- Joins a tilting action camera to a drone's plate, over a soft pad.
- Datum: the drone's centre, at the height of the foot's underside; nose to -y, z up.
- Three M2 screws at (±10.2, -42) and (0, -34.5).
- Tilt axis at y = -51.1, z = 7.55, with an M3 clamp screw. The camera's tab is 20 mm wide, and its underside is 4.5 mm below the axis and curves up behind at a 4.5 mm radius about it. Its pocket is 12.1 mm wide and open below and behind, with a front wall 4.5 mm ahead of the axis and a flat roof 4.6 mm above the axis that ends 4.5 mm behind it.
- Tilt from level to 30 degrees up, with a solid stop at each end.
- A pilot camera sits below, axis at y = -48, z = -7.75. Its body is 14 mm wide, 14 mm high and 6.5 mm deep, centred on that axis, and its 8.6 mm lens barrel reaches 10.5 mm forward. It tilts up to 30 degrees and needs its upper stop here.
- Load: 20 N backwards, 53 mm above the tilt axis.
- 100 a year.

A lug 12 mm wide fits the pocket, and the M3 screw clamps the tab on it. The hand load makes 20 x 53 = 1,060 N mm, too much for friction on so small a lug, so the stops have to be solid.

At 30 degrees the pocket's roof lands on a shoulder behind the axis. About 12 x 2.5 mm bears there, at some 11 MPa. At level the tab's underside meets two toes that reach forward to y = -56. Webs tie the toes to the lug, and start 0.6 mm above the underside to clear the pilot camera.

The lug's own chin is cut to the pilot camera's barrel at 30 degrees, which gives that stop without another piece.

The sole is 4.5 mm thick at the screws. I print it in solid ASA, sole on the bed, so that the lug's neck bends along its layers; the lug's underside needs support.

The model, in CadQuery:

```python
"""Camera foot. The toes stop the case upright, and the lug's shoulder at full tilt; the lug's chin stops the pilot camera's lens."""

from math import cos, radians, sin
import cadquery as cq

TOP = 28  # top of the plate
M2_CLEAR, M3_CLEAR = 2.3, 3.3
END_X, END_Y = 12.3, 61
SCREW_PAD_R = 2.9
FORK_X, FORK_Y = 7.5, -40  # the opening for the pilot camera
EYE_AT = (0, -48, 21.7)
TILT_MAX = 30
NANO_LENS_D = 8.6
NANO_REACH = 10.5
PIVOT = (0, -51.1, 37)
TAB_R = 4.5
LUG_W = 12
LUG_R = 4.2
POCKET_ROOF = 4.6
FOOT_T, TOE_Y, TOE_LAND, TOE_RELIEF = 4.5, -56, 2.5, 0.5
WEB_Y, WEB_LIFT = -54.5, 0.6  # webs tie the toes to the lug up to here, this far over the sole to clear the pilot camera
FOOT_HOLES = [(10.2, -42), (-10.2, -42), (0, -34.5)]
PAD_SET = 1.45
FOOT_Z = TOP + PAD_SET


def tilted(back, up, angle):
    """(y, z) of a point of something that looks up by angle."""
    a = radians(angle)
    return back * cos(a) + up * sin(a), up * cos(a) - back * sin(a)


def foot_sole():
    (ear_x, ear_y), tail_y = FOOT_HOLES[0], FOOT_HOLES[2][1]
    edge = ear_x + SCREW_PAD_R
    half = [(FORK_X, FORK_Y), (FORK_X, TOE_Y), (END_X, TOE_Y), (edge, ear_y - 2), (edge, ear_y + 2), (2, tail_y + 3)]
    outline = half + [(-x, y) for x, y in half[::-1]]
    return cq.Workplane("XY").polyline(outline).close().extrude(FOOT_T).edges("|Z").fillet(1)


def from_pivot(back, up, angle=0):
    y, z = tilted(back, up, angle)
    return PIVOT[1] + y, PIVOT[2] + z - FOOT_Z


def from_eye(back, up, angle=0):
    y, z = tilted(back, up, angle)
    return EYE_AT[1] + y, EYE_AT[2] + z - FOOT_Z


(ear_x, ear_y), tail_y = FOOT_HOLES[0], FOOT_HOLES[2][1]
sole, edge, heel = foot_sole(), ear_x + SCREW_PAD_R, from_eye(4.5, 8.7)
land = from_pivot(0, -TAB_R)[1]

# webs from the lug to the toes
toe_webs = (
    cq.Workplane("XY", origin=(0, (WEB_Y + FORK_Y) / 2, WEB_LIFT))
    .rarray(LUG_W / 2 + FORK_X, 1, 2, 1)
    .rect(FORK_X - LUG_W / 2, FORK_Y - WEB_Y)
    .extrude(FOOT_T - WEB_LIFT)
)
toe_cut = (
    cq.Workplane("YZ")
    .polyline([(TOE_Y, land), (TOE_Y + TOE_LAND, land), (PIVOT[1], land - TOE_RELIEF), (ear_y - SCREW_PAD_R, FOOT_T), (TOE_Y, FOOT_T)])
    .close()
    .extrude(edge, both=True)
)
lug = (
    cq.Workplane("YZ")
    .moveTo(*from_pivot(-LUG_R, 0))
    .threePointArc(from_pivot(-LUG_R, 0, 45), from_pivot(0, LUG_R, TILT_MAX))
    .lineTo(*from_pivot(2, POCKET_ROOF, TILT_MAX))
    .lineTo(*from_pivot(TAB_R + 1, POCKET_ROOF, TILT_MAX))
    .lineTo(tail_y - 2.4, FOOT_T + 1)
    .lineTo(tail_y - 2.4, 0)
    .lineTo(FORK_Y, 0)
    .lineTo(*heel)
    .lineTo(*from_eye(-3, 8.7))
    .lineTo(*from_eye(-9, NANO_LENS_D / 2, TILT_MAX))
    .lineTo(*from_eye(0.3 - NANO_REACH, NANO_LENS_D / 2, TILT_MAX))
    .close()
    .moveTo(*from_pivot(0, 0))
    .circle(M3_CLEAR / 2)
    .extrude(LUG_W / 2, both=True)
)
# webs from the lug to the ears
ear_webs = (
    cq.Workplane("YZ")
    .polyline([(FORK_Y, 0), (FORK_Y, FOOT_T), (heel[0], FOOT_T), heel])
    .close()
    .extrude(FORK_X, both=True)
)
foot = sole.union(toe_webs).cut(toe_cut).union(lug).union(ear_webs)

crest = from_pivot(0, LUG_R - 1.2)[1]
for side in (1, -1):  # lead-ins for the tab's pocket
    lead_in = (
        cq.Workplane("XZ")
        .polyline([(side * x, z) for x, z in ((LUG_W / 2, crest), (LUG_W / 2, crest + 3), (LUG_W / 2 - 1.5, crest + 3))])
        .close()
        .extrude(END_Y)
    )
    foot = foot.cut(lead_in)

foot = foot.cut(cq.Workplane("XY").pushPoints(FOOT_HOLES).circle(M2_CLEAR / 2).extrude(FOOT_T))

result = foot
```
